Each driven wheel of a slow field platform runs between two legs under the chassis; this is the inboard one. Heights count from the wheel's axis. The chassis beam's underside is at 651 mm. A bearing plate, 144 mm wide up to 80 and tapering to 84 at its top at 175, stands on the wheel side. The bearing's flange is bolted to the plate's other face, below the leg, and reaches 68.5. The drive chain runs 100 mm inboard of that face, and its guard needs two M5 fixings on the leg at 200 and 290. At peak torque the leg takes, at the axis, 4.0 kN lengthwise, 0.9 kN sideways and 14 kN upward, mostly from the chain's pull. We build 24 a year, and they work in mud and dew.

This is a short cantilever, bent in two directions and pressed upward at its foot. Closed tube suits it: S355, 50.8 x 101.6 x 2.5, sawn square, with the deep side along the travel, where the bending force is larger.

At the beam, 4.0 kN × 0.651 m gives about 136 MPa, 0.9 kN sideways adds about 44, and the upward push about 20. That is about 200 MPa together, against a yield of 355. The narrow side also leaves room for the guard before the chain.

The tube is 566 long. It starts 85 above the axis, 16.5 clear of the bearing's flange, and overlaps the bearing plate by 90 for its welds. The guard's screws can't have nuts inside a closed tube, so the inboard wall has two 7 mm holes for M5 blind rivet nuts, 115 and 205 from the lower end.

The model, in CadQuery:

```python
"""Fork leg, lying along x: x = 0 is its lower end, 85 above the wheel's axis, x runs up the leg, and +y points inboard."""

import cadquery as cq

MAIN = (101.6, 101.6, 2.5)
BEAM = (50.8, 101.6, 2.5)
RIVET_HOLE = 7
REAR_R = 385
DECK_Z = 1087
DECK_UNDER = DECK_Z - MAIN[1] / 2
CASE_SCREWS = [(0, 200), (0, 290)]

start = REAR_R + 85
length = DECK_UNDER - start
width, height, wall = BEAM

bore = (
    cq.Workplane("YZ")
    .rect(width - 2 * wall, height - 2 * wall)
    .extrude(length)
    .edges("|X")
    .fillet(wall)
)
tube = (
    cq.Workplane("YZ")
    .rect(width, height)
    .extrude(length)
    .edges("|X")
    .fillet(2 * wall)
    .cut(bore)
)

holes = (
    cq.Workplane("XZ", origin=(0, width / 2, 0))
    .pushPoints([(REAR_R + z - start, 0) for _, z in CASE_SCREWS])
    .circle(RIVET_HOLE / 2)
    .extrude(2 * wall)
)

result = tube.cut(holes)
```
